Two of these rods keep the tool plate of an air cylinder square and stop it from turning, so 6,000 are needed a year. Measured from the rod's plate end, which sits 3 mm deep in a 30.2 mm pilot and is held by an M12 screw reaching 19 mm in, the 30 mm bushes lie at 29.5 to 59.5 and 81 to 111 mm when retracted, and 30 mm further along when extended, with up to 2.1 mm of overtravel. Each rod takes 175 N sideways at a point 19 mm beyond its plate end, slides at up to 400 mm/s through an oiled felt wiper in dusty air, and is pushed tail first through wiper and bushes at assembly.

Wear and dust call for a hard, smooth surface, and bar is sold that way: induction hardened, ground and chromed to f7. Only the ends are turned, and the softer core takes the thread.

The worst lever is at full stroke, 93.5 mm from the load to the front bush's centre. Bending there is 175 x 93.5 / 2,651 = 6 MPa, so strength is ample at 30 mm; the diameter serves stiffness, with about 0.01 mm of give.

Length follows from the inner bush. Extended, it ends at 141 mm, or 143.1 with overtravel. The rod is 146 mm long and keeps its full diameter to 143.5, so the bush is always filled.

The last 2.5 mm taper by 1.5 mm a side to lead the rod through felt and bushes. The M12 thread is 23 mm deep for the screw's 19.

The model, in FreeCAD:

```python
"""Guide rod."""

import math
import FreeCAD as App
import Part
from FreeCAD import Vector

BODY_L = 106.5
PLATE_T = 22
GAP = 18  # plate to body, retracted; a pinch point that the machine guards
GUIDE_D = 30
TAIL = 18.5  # guide rods beyond the rear face, retracted
ROD_PLAY = 0.03  # off the nominal diameter, for hard-chromed f7 bar
CHAMFER = 0.5  # edge of the rod's plate end
DRILL_POINT = 140
M12 = 12
M12_DRILL = 10.2
M12_SINK = 12.6
SEAT_L = 3
ROD_THREAD, ROD_DRILL = 23, 28  # depths
NOSE_R, NOSE_L = 1.5, 2.5  # lead-in for felt and bushes
BODY_Z = PLATE_T + GAP
REAR_Z = BODY_Z + BODY_L
ROD_Z = PLATE_T - SEAT_L
GUIDE_L = REAR_Z + TAIL - ROD_Z


def tan(degrees):
    return math.tan(math.radians(degrees))


def revolved(*points):
    """A closed outline of (radius, z) points, revolved about Z."""
    outline = Part.makePolygon([Vector(x, 0, z) for x, z in points + points[:1]])
    return Part.Face(outline).revolve(Vector(0, 0, 0), Vector(0, 0, 1), 360)


def bolt_thread():
    """The M12 hole in the plate end of a rod."""
    return revolved(
        (0, 0),
        (M12_SINK / 2, 0),
        (M12 / 2, (M12_SINK - M12) / 2),
        (M12 / 2, ROD_THREAD),
        (M12_DRILL / 2, ROD_THREAD),
        (M12_DRILL / 2, ROD_DRILL),
        (0, ROD_DRILL + M12_DRILL / 2 / tan(DRILL_POINT / 2)),
    )


r = (GUIDE_D - ROD_PLAY) / 2
rod = revolved((0, 0), (r - CHAMFER, 0), (r, CHAMFER), (r, GUIDE_L - NOSE_L), (r - NOSE_R, GUIDE_L), (0, GUIDE_L))

result = rod.cut(bolt_thread())
Part.show(result)
```
